A retractable transport wheel sits in a notch at the corner of an aluminium platform. This part carries its swing arm and the eccentric shaft that moves it.

From the arm's pivot axis, x toward the wheel and z up:
- The notch's flat ceiling is at z = 12 mm, its side walls at x = -21 and 135 mm. The floor is at z = -59 mm; stay above -30.
- Pivot: a fitted 10 mm pin with a nut behind.
- Eccentric shaft at x = 66, z = -8.5 mm, in two flanged bushes, 14 mm outside, with 8 mm barrels, one from each face.
- At most 28 mm thick, since nuts need room behind.
- The wheel pushes up with 1.65 kN, 24 mm outside the front face. The shaft gets 2.4 kN up and the pivot 0.8 kN down.
- The arm must run true after refitting.
- Splashed with water; 120 a year.

The ceiling is the only large face to mount on, so the bracket is a bar lying against it: 147 mm long, 26 mm high and 24 mm thick, milled from C45 flat and zinc-plated against the splashed water. That thickness holds two 8 mm bush barrels and gives the pivot pin a long seat.

The wheel hangs outside and tries to roll the bracket about its front edge: 1.65 kN x 24 mm = 40 N m. Two M8 bolts, 12 mm behind that edge, hold it with about 1.7 kN each. They pass upward through the full height at x = 26 and 122 mm.

Two 6 mm dowels between them bring the bracket back to its place after refitting. Their holes are blind, so the dowels can't drop out. The shaft's bore lies low, so a boss of 13 mm radius hangs below the bar there and leaves 6 mm round the 14 mm hole, blended in with 8 mm radii.

The part in CadQuery (millimetres):

```python
"""Wheel bracket. The origin is on the pivot axis, halfway through the thickness: X runs toward the wheel, Y up (the brief's z) and Z along the axis.

PIVOT, SHAFT and the sizes named _X and _Z are measured from the platform's middle and from the floor.
"""

import cadquery as cq

CLEAR = {3: 3.4, 4: 4.5, 5: 5.5, 8: 9, 10: 11, 24: 27}  # clearance holes
LEAD_IN = 0.5
NOTCH_Z = 71
PIVOT = (186, 59)
SHAFT = (252, 50.5)
BUSH_D = 14
BRACKET, BRACKET_X, BRACKET_Z, BRACKET_BOSS_R, BRACKET_BLEND, BRACKET_R = 24, (172, 319), 45, 13, 8, 2
BRACKET_BOLTS_X = (212, 308)
DOWELS_X = (228, 288)
DOWEL_D = 6
DOWEL_HOLE = 13
DOWEL_SLIP = 0.05
PIN_SEAT_D = 10


def box_of(xs, ys):
    """Middle, width and length of the rectangle between two x and two y."""
    return ((xs[0] + xs[1]) / 2, (ys[0] + ys[1]) / 2), abs(xs[1] - xs[0]), abs(ys[1] - ys[0])


def from_pivot(place):
    return (place[0] - PIVOT[0], place[1] - PIVOT[1])


middle, width, height = box_of(BRACKET_X, (BRACKET_Z, NOTCH_Z))
shaft_x, shaft_y = from_pivot(SHAFT)
bottom = BRACKET_Z - PIVOT[1]
top = NOTCH_Z - PIVOT[1]

boss = cq.Workplane("XY").center(shaft_x, shaft_y).circle(BRACKET_BOSS_R).extrude(BRACKET / 2, both=True)

bracket = (
    cq.Workplane("XY")
    .pushPoints([from_pivot(middle)])
    .rect(width, height)
    .extrude(BRACKET / 2, both=True)
    .edges("|Z")
    .fillet(BRACKET_R)
    .union(boss)
)

# blend the boss into the underside
bracket = (
    bracket.edges("|Z")
    .edges(
        cq.selectors.BoxSelector(
            (shaft_x - BRACKET_BOSS_R, bottom - 0.1, -BRACKET),
            (shaft_x + BRACKET_BOSS_R, bottom + 0.1, BRACKET),
        )
    )
    .fillet(BRACKET_BLEND)
)

bracket = bracket.cut(
    cq.Workplane("XY").center(shaft_x, shaft_y).circle(BUSH_D / 2).extrude(BRACKET, both=True)
)
bracket = (
    bracket.edges("%CIRCLE")
    .filter(lambda edge: abs(edge.radius() - BUSH_D / 2) < 1e-6)
    .chamfer(LEAD_IN)
)
bracket = bracket.cut(cq.Workplane("XY").circle(PIN_SEAT_D / 2).extrude(BRACKET, both=True))

# the dowel holes are blind, so that the dowels can't drop out
for places, d, depth in (
    (BRACKET_BOLTS_X, CLEAR[8], NOTCH_Z - BRACKET_Z),
    (DOWELS_X, DOWEL_D + DOWEL_SLIP, DOWEL_HOLE),
):
    bracket = bracket.cut(
        cq.Workplane("XZ", origin=(0, top, 0))
        .pushPoints([(x - PIVOT[0], 0) for x in places])
        .circle(d / 2)
        .extrude(depth)
    )

result = bracket
```
